- Moves the air in a battery floor cleaner: about 200 Pa, in little height.
- Datum: motor axis, front face of the motor; heights in mm, up positive.
- Motor: can 24.2 across, hanging below the datum; front boss to 1.6; 2 mm shaft to 9. A clamp 10 wide crosses its face to 1.4, and its screw heads, 18 from the axis, reach −18.5.
- Air enters from above through a hole of 13 radius, guarded at height 13, and leaves outward.
- Cover: underside at −0.5 beyond radius 21.8, rising as a cone to 9.8 at radius 15.
- Scroll wall: 30 from the axis at its nearest, and 29 above height −2.3.
- 8,000 rpm, anticlockwise from above; 1.75 mN m available.
- Fitted after the motor and its clamp and before the cover, by hand press from above.
- Fine dust passes the filter. 200,000 a year.

Height is scarce, so the impeller sits over the motor like a hat. A dome of 1.2 wall clears the can's side by over 2 and the clamp's top by about 0.6, and joins a flat ring at −15, above the clamp's screws.

At 28 radius the rim passes the scroll with 2 to spare and runs at 23.5 m/s. The blades end at 27.2 radius, where u is 22.8 m/s. Then ρu² is 620 Pa, and 200 Pa asks for only 32 per cent of it. Fourteen blades lean backward, which keeps the torque within the small motor's reach. They are 12.3 high and end 1 under the cover. That gap leaks a little, but an open face lets the mould draw straight, without slides.

The bore is 1.91 and grips 6.3 of the shaft. It is blind, so the press stops on the shaft's end.

PP is light and tough, and spinning stresses it by only about 900 × 23.5² = 0.5 MPa. A gate in the middle of the hub fills all blades alike, which helps balance.

The part in CadQuery (millimetres):

```python
"""Impeller. Turns anticlockwise from above; the dome covers the motor. Here z counts up from the floor, and the motor's front face is at z = 36."""

import math
import cadquery as cq


def polar(r, angle, about=(0, 0)):
    return about[0] + r * math.cos(math.radians(angle)), about[1] + r * math.sin(math.radians(angle))


MOTOR_SHAFT_L = 9
MOTOR_BOSS_H = 1.6
FAN_MOTOR_Z = 36
SHAFT_D = 2
IMPELLER_R = 28
IMPELLER_Z = 21
BLADES = 14
BLADE_TOP = 34.5
IMPELLER_HUB = (FAN_MOTOR_Z + MOTOR_BOSS_H + 0.8, FAN_MOTOR_Z + MOTOR_SHAFT_L + 1)  # foot, top


def outline(corners):
    """A polygon of (x, y) or (x, y, radius) corners."""
    points = [c[:2] for c in corners]
    sketch = cq.Sketch().polygon(points + points[:1])
    for x, y, *radius in corners:
        if radius:
            sketch = sketch.vertices(cq.selectors.NearestToPointSelector((x, y, 0))).fillet(radius[0]).reset()
    return sketch


def spin(corners):
    """Revolves an outline of (r, z) about an upright axis."""
    return cq.Workplane("XZ").placeSketch(outline(corners)).revolve(360, (0, 0, 0), (0, 1, 0))


def bore(mouth, floor, d, lead=0.3):
    """A straight hole with a lead-in at its mouth."""
    inward = math.copysign(lead, floor - mouth)
    return spin([(0, mouth), (d / 2 + lead, mouth), (d / 2, mouth + inward), (d / 2, floor), (0, floor)])


z, (seat, top) = IMPELLER_Z, IMPELLER_HUB
vane = (
    cq.Workplane("XY", origin=(0, 0, z + 1.2))
    .moveTo(*polar(18.5, 0))
    .threePointArc(polar(22.5, -14), polar(IMPELLER_R - 1.5, -26))
    .offset2D(0.7)
    .extrude(BLADE_TOP - (z + 1.2), taper=1)
)
impeller = spin([(14.9, z), (IMPELLER_R + 0.05, z), (IMPELLER_R, z + 1.2), (16.1, z + 1.2), (15.6, seat + 0.6, 5), (2.7, seat + 1.2), (2.4, top), (0, top), (0, seat), (2.6, seat), (14.4, seat - 0.6, 3.8)])
for i in range(BLADES):
    impeller = impeller.union(vane.rotate((0, 0, 0), (0, 0, 1), i * 360 / BLADES))
impeller = impeller.cut(bore(seat, FAN_MOTOR_Z + MOTOR_SHAFT_L, SHAFT_D - 0.09))

result = impeller
```
